On a tracked chassis, each rocking wheel turns on a fixed 20 mm axle held between two plates. I need the piece that fills the gap between bearing and plate on each side, so that the axle's nuts can clamp everything solid.

Measured from the wheel's middle, the bearing's inner ring ends at 27 mm and the plate's inner face is at 52.2 mm. The inner ring is 28.6 mm across; the ring outside it turns and mustn't be touched. A 28 x 47 x 7 mm lip seal sits right beside the bearing, and its lip runs on this piece. The wheel, with these pieces already in its seals, is pushed between the plates.

At the end of the rocker's swing the piece also strikes the side beam's lower edge. Mud and water reach it. 1,600 a year.

The seal settles the outside: 28 mm, turned smooth for the lip. That also keeps the end face within the 28.6 mm inner ring.

The gap is 25.2 mm, and I make the piece 25.0 mm long. The 0.2 mm on each side lets the wheel slide between the plates, and the nuts then draw the plates in until the stack is solid. A full-length piece would jam on the way in.

The bore is 20.3 mm, loose enough for the axle to pass through a stack that is not quite in line. Its mouths have 0.5 mm chamfers to catch the axle's tip. Outside, 1 mm chamfers lead the piece into the seal without cutting the lip, and then between the plates.

The wall of nearly 4 mm is stout enough to serve as the rocker's stop. It is turned and parted from S235 tube, faced to length and zinc plated against rust.

The part in build123d (millimetres):

```python
"""Bogie spacer. z = 0 is its end face on the bearing, 27 mm from the wheel's middle; Z points to the plate."""

from build123d import *

THICK = 6.35
BEAM_W = 100
BEARING_W = 14
SEAT_Z = 13
LEAD_IN = 1
BEARING_FACE = SEAT_Z + BEARING_W
SPACER_D, SPACER_BORE, MOUTH = 28, 20.3, 0.5
FORK_PLAY = 0.2  # at each spacer, while the wheel goes in; the nuts then draw the plates against the spacers
BUSH_FLANGE_T = 2
ROCKER_IN = BEAM_W / 2 + BUSH_FLANGE_T + 0.2
UP = (Align.CENTER, Align.CENTER, Align.MIN)
BOGIE_SPAN = (ROCKER_IN, ROCKER_IN + THICK)


def ring(bore, outside, length, edge=0):
    """Along Z from 0, with a lead-in at both mouths."""
    with BuildPart() as tube:
        Cylinder(outside / 2, length, align=UP)
        Hole(bore / 2)
        if edge:
            chamfer(tube.edges().filter_by(GeomType.CIRCLE).group_by(SortBy.RADIUS)[0], edge)
    return tube.part


span = BOGIE_SPAN

with BuildPart() as tube:
    add(ring(SPACER_BORE, SPACER_D, span[0] - FORK_PLAY - BEARING_FACE, MOUTH))
    chamfer(tube.edges().filter_by(GeomType.CIRCLE).group_by(SortBy.RADIUS)[-1], LEAD_IN)

result = tube.part
```
